When a prosthetic finger bends at its knuckle, this piece bends its middle joint too. Seen from the side, the knuckle axis is the datum, with y to the back and z along the straight finger.
- Fixed end: a 2 mm pin at y 3.6, z 9.7, in a slot 3.2 mm wide.
- Moving end: a 2 mm pin in the distal bone, 6.5 mm palmward of and 7 mm beyond the middle joint, in a slot of the same width. The middle joint is 35.5 mm from the knuckle.
- Pins 32.7 mm apart. Both carry bronze bushes, 3.02 mm outside, 3 mm long.
- Knuckle travel -5° to 85°. Keep clear of a 14.5 mm wheel on the knuckle axis and of the bone's core, which reaches 4.2 mm palmward of the middle joint.
- Pull up to 170 N. Visible, exposed to sweat. 400 a year.

The straight line between the pins runs into the wheel when the finger bends, and into the bone's core at the far end. The link therefore bows about 1.6 mm toward the back near the knuckle and 1.4 mm the other way near the middle joint.

A flat S of one thickness is a sheet part: 3 mm stainless 304, laser-cut, with the eyes reamed in a jig and the whole polished. It leaves 0.2 mm in its slots.

The pull works off-centre in the bow. In a section of 3 × 3 mm, 170 N makes 19 MPa of tension and at most 170 × 1.6 / 4.5 = 60 MPa of bending, together under half of what 304 bears.

The eyes are 4.2 mm across and bored 3 mm for the bushes. Their two 0.6 mm walls carry the pull at about 47 MPa. The press fit strains them more: a bush 0.02 mm over size takes them past the yield of 304, about 210 MPa, and stretches the bore for good by about 0.01 mm. 304 is ductile enough to bear that, and the eye still grips its bush. A small countersink on one face leads the bushes in.

CAD program (OpenSCAD, mm):

```openscad
// Link.

$fn = 96;

LINK_LENGTH = 32.7;
PIN_LEAD_IN = 0.2;
LINK_THICKNESS = 3;
LINK_WIDTH = 3;
LINK_EYE_R = 2.1;
LINK_BUSH_D = 3;
LINK_BOWS = [[7.5, 2.5], [24.5, -2]];   // along the link, and off its chord toward the back
BOW_R = 20;
BOW_STEPS = 24;
eps = 0.01;

LINK_PATH = [[0, 0], for (bow = LINK_BOWS) [bow[0], -bow[1]], [LINK_LENGTH, 0]];

function heading(i) =
    let (d = LINK_PATH[i + 1] - LINK_PATH[i]) atan2(d[1], d[0]);

// Unit vector to the left of a heading
function left(a) = [-sin(a), cos(a)];

// The rounded path, shifted to its left by off
function link_side(off) =
    let (last = len(LINK_PATH) - 1)
    [
        LINK_PATH[0] + off * left(heading(0)),
        for (i = [1 : last - 1])
            let (
                a = heading(i - 1),
                turn = heading(i) - a,
                r = sign(turn) * BOW_R,
                centre = LINK_PATH[i] + r / cos(turn / 2) * left(a + turn / 2)
            )
            for (k = [0 : BOW_STEPS])
                centre + (off - r) * left(a + turn * k / BOW_STEPS),
        LINK_PATH[last] + off * left(heading(last - 1))
    ];

// From the anchor at the origin to the crank pin on +x: bowed over the wheel, and back round the middle joint.
module link_outline() {
    back = link_side(LINK_WIDTH / 2);
    front = link_side(-LINK_WIDTH / 2);
    polygon(concat(front, [for (i = [len(back) - 1 : -1 : 0]) back[i]]));
    for (x = [0, LINK_LENGTH])
        translate([x, 0])
            circle(LINK_EYE_R);
}

module bush_hole() {
    translate([0, 0, -eps])
        cylinder(h = LINK_THICKNESS + 2 * eps, d = LINK_BUSH_D);
    translate([0, 0, LINK_THICKNESS - PIN_LEAD_IN])
        cylinder(h = PIN_LEAD_IN + eps, r1 = LINK_BUSH_D / 2, r2 = LINK_BUSH_D / 2 + PIN_LEAD_IN + eps);
}

module link() {
    difference() {
        linear_extrude(LINK_THICKNESS)
            link_outline();
        for (x = [0, LINK_LENGTH])
            translate([x, 0, 0])
                bush_hole();
    }
}

link();
```
